Each robot has two charging contacts, plus and minus, that a dock's sprung pins press on with 20 N. They carry 30 A at 48 V for about an hour, two or three times a day. That makes 4,000 contacts a year.

Datum: the front of the insulating carrier. It is 10 mm thick and has a slot 3 mm deep and 20.3 mm wide, with a 6.2 mm hole through the floor. Contacts are 32 mm apart across the slots.

A plastic panel lies 2 to 5 mm in front of the datum, with a 21 mm hole. The contact must not touch it, and must stand 5 to 10 mm proud of it.

Behind the carrier the cable's M6 ring lug, 1 mm thick, needs its own metal-to-metal clamping. The contact must not turn while its nut is tightened.

Turning from hexagon bar solves the twisting for nothing. The 20 mm hexagon stays on as a 4 mm flange that lies in the carrier's slot, so the nut can be tightened from behind without a second spanner. The flange stops 1 mm short of the panel.

Free-cutting brass conducts well and machines fast. Silver plating keeps the contact resistance low as the pins wipe it.

The round nose is 18 mm across, 1.5 mm clear all round in the panel's hole, and stands 8 mm proud. Its edge is chamfered for the pins.

The M6 stud is 24 mm long. Carrier floor, washer, nut, lug, spring washer and second nut take 20.5 mm, so the lug is clamped between two nuts and never through plastic. At the stud's 4.6 mm relief, 30 A is 1.8 A/mm², which stays cool.

CAD program (CadQuery, mm):

```python
"""Charge contact. A round nose, a hexagon that lies in the carrier's slot, and an M6 stud.

z = 0 is the slot's floor, 3 mm behind the carrier's front; z points out toward the dock's pins.
"""

import math

import cadquery as cq

PANEL_WALL = 3
PORT_X = 436
CONTACT_D, CONTACT_H, CONTACT_AF, CONTACT_FLANGE, CONTACT_STUD = 18, 8, 20, 4, 24
CARRIER_T = 10
CARRIER_SLOT = 3


def spun(profile):
    """A solid of revolution about z from (radius, z) corners."""
    return cq.Workplane("XZ").polyline(profile).close().revolve(360, (0, 0), (0, 1))


CARRIER_X = PORT_X - PANEL_WALL - 2 - CARRIER_T  # the contact carrier's back; the panel stands clear of it and of the contacts
CONTACT_X = CARRIER_X + CARRIER_T - CARRIER_SLOT
CONTACT_NOSE = PORT_X + CONTACT_H - CONTACT_X

r = CONTACT_D / 2
result = (
    cq.Workplane("XY")
    .polygon(6, CONTACT_AF / math.cos(math.pi / 6))
    .extrude(CONTACT_FLANGE)
    .union(spun([(0, CONTACT_NOSE), (r - 1, CONTACT_NOSE), (r, CONTACT_NOSE - 1), (r, 0), (2.3, 0), (2.3, -2), (3, -2), (3, 1 - CONTACT_STUD), (2, -CONTACT_STUD), (0, -CONTACT_STUD)]))
)
```
